A small centrifuge sits in the deck of a sequencing robot and spins two chips. Its hinged cover stays shut while a pipettor fills the chips through it.

- Datum: the hinge pin, 3 mm in diameter, 5 mm above the deck, between cheeks 16.8 mm apart.
- The rotor's axis is 80 mm from the pin, in a 125 mm round opening that the cover must overlap all round.
- Filling points lie 26 and 38 mm from the rotor's axis on both sides, on the line square to the pin. Tips are about 5 mm thick at the cover and arrive within 0.5 mm.
- Shut, the cover rests on a 2 mm high pad, 151 mm from the pin.
- Open, it leans at 115° on a fixed edge, 6.9 mm from the pin measured along the cover, and must survive 20 N at its far end.
- Room: 195 mm from the pin, 85 mm to each side.
- Alcohol and ultraviolet light; 300 a year.

A flat plate does the whole job: 6061-T6, 6 mm thick, milled to outline and powder coated. With the pin at mid-thickness, its underside lies 2 mm above the deck, level on the pad.

The body is 147 × 138 mm with 45 mm corners and laps the round opening by at least 6.5 mm.

Two ports of 28 × 26 mm, centred 29 mm either side of the rotor's axis, each take in both filling points of a chip. The nearest edge is 5 mm from a point, so a tip 5 mm thick passes with about 2 mm to spare after its 0.5 mm error. There are two more ports of that size and one of 40 × 30 mm.

One 16 mm ear fits between the cheeks with 0.4 mm each side. Leaning open, it is the weakest section: 20 N × 150 mm / (16 × 6² / 6) = 31 MPa, safe for this alloy. The pin gets about 435 N in that case and needs a test. Rounded roots of 3.5 mm join ear and body. The 3.1 mm pin hole is masked before coating and so keeps its 0.1 mm of play: 0.06 mm of powder on its wall would leave 2.98 mm, too tight for the 3 mm pin.

CAD program (CadQuery, mm):

```python
"""Chip cover."""

import cadquery as cq

SIDES = (-1, 1)
LID_T = 6
LID_EDGE = 10
EAR_W = 16


def pad(size, r, height, at=((0, 0),)):
    """Blocks with round upright corners."""
    return (
        cq.Workplane("XY")
        .pushPoints(list(at))
        .rect(*size)
        .extrude(height / 2, both=True)
        .edges("|Z")
        .fillet(r)
    )


def lid(length, width, r):
    """A flat cover with an ear for the hinge pin."""
    plate = pad((length - LID_EDGE, width), r, LID_T, [(-(length + LID_EDGE) / 2, 0)])
    ear = cq.Workplane("XY").center(-LID_EDGE, 0).box(2 * LID_EDGE + 7, EAR_W, LID_T)
    roots = cq.selectors.BoxSelector(
        (-LID_EDGE - 1, -EAR_W / 2 - 1, -LID_T),
        (-LID_EDGE + 1, EAR_W / 2 + 1, LID_T),
    )
    # Masked before coating, as powder would make it too tight for the 3 mm pin
    pin_hole = cq.Workplane("XZ").circle(3.1 / 2).extrude(EAR_W / 2, both=True)
    return plate.union(ear).edges("|Z").edges(roots).fillet(3.5).cut(pin_hole)


middle = -80
result = (
    lid(157, 138, 45)
    .cut(pad((28, 26), 7, 2 * LID_T, [(middle + s * 29, y) for s in SIDES for y in (0, 33)]))
    .cut(pad((40, 30), 8, 2 * LID_T, [(middle, -34)]))
)
```
